- Job: a sling point on the edge of a robot's floor plate. Four of them lift the whole robot, 1,630 kg, onto its site.
- Datum: a point at mid-height on the plate's vertical edge, which is 30 mm high.
- Plate: two M12 threads, 22 mm deep, in that edge, 70 mm to each side of the datum. The plate's top is 15 mm above the datum and the floor 15 mm below it. Nothing may reach under the floor line.
- Sling: a shackle with a 16 mm pin. The pin lies square to the plate's edge and must pass above the plate.
- Load: two lugs may carry everything, so 10 kN each, upward and up to 30° inward.
- Environment: damp hall; the lugs stay on after installation.
- Number: 800 a year.

The lug must bring a 10 kN pull from above the plate down to two threads in its edge. A flat piece of 12 mm S235 does this without a bend or weld, so it is laser-cut, deburred and powder-coated black.

The foot is 190 mm long, with 13.5 mm holes at ±70 mm. The holes leave the screws 0.75 mm of play, and a foot that ended level with the floor could sit that far under the floor line. So it ends 13 mm below the datum, 2 mm above the floor. The 6.25 mm left under each hole bears its half of the pull with 5,000 / (2 × 6.25 × 12) ≈ 33 MPa. Its ends stand upright to the plate's top, and the outline then tapers to a crown 43 mm wide, 66 mm above the datum.

The eye is 24 mm across and sits 42 mm up. At 28 mm its lower edge would be 1 mm above the plate's top, and the shackle's pin would pass over the plate. The shackle's own eyes would not: they are up to 34 mm across, and with the pull 30° inward the inner one would lack about 11 mm of height. It would land on the plate and pry at the lug, which can roughly double the lug's load. The 14 mm more keep it about 3 mm clear. Above the eye 12 mm of metal remains. Shear there is 10,000 / (2 × 12 × 12) ≈ 35 MPa, low for this steel. The inward part of the pull, 5 kN, acts at the top of the eye, 39 mm above the plate's top, and bends the lug there with 5,000 × 39 / (190 × 12² / 6) ≈ 43 MPa, still low.

The model, in CadQuery:

```python
"""Lifting lug, drawn lying flat: the origin is the brief's datum, y points up, and z points out from the plate's edge."""

import cadquery as cq

M12_CLEAR = 13.5
LUG_SCREWS = (-70, 70)
THICK = 12

# The foot stays 2 mm above the floor, and the eye is high enough to keep the shackle's own eyes off the plate.
SHAPE = [(-95, -13), (95, -13), (95, 15), (30, 66), (-30, 66), (-95, 15)]

result = (
    cq.Workplane("XY")
    .polyline(SHAPE)
    .close()
    .extrude(THICK)
    # shoulders
    .edges("|Z")
    .filter(lambda e: abs(e.Center().y - 15) < 0.01)
    .fillet(6)
    # top corners, around the eye
    .edges("|Z and >Y")
    .fillet(25)
    # screw holes and eye
    .faces(">Z")
    .workplane(origin=(0, 0, 0))
    .pushPoints([(x, 0) for x in LUG_SCREWS])
    .hole(M12_CLEAR)
    .pushPoints([(0, 42)])
    .hole(24)
)
```
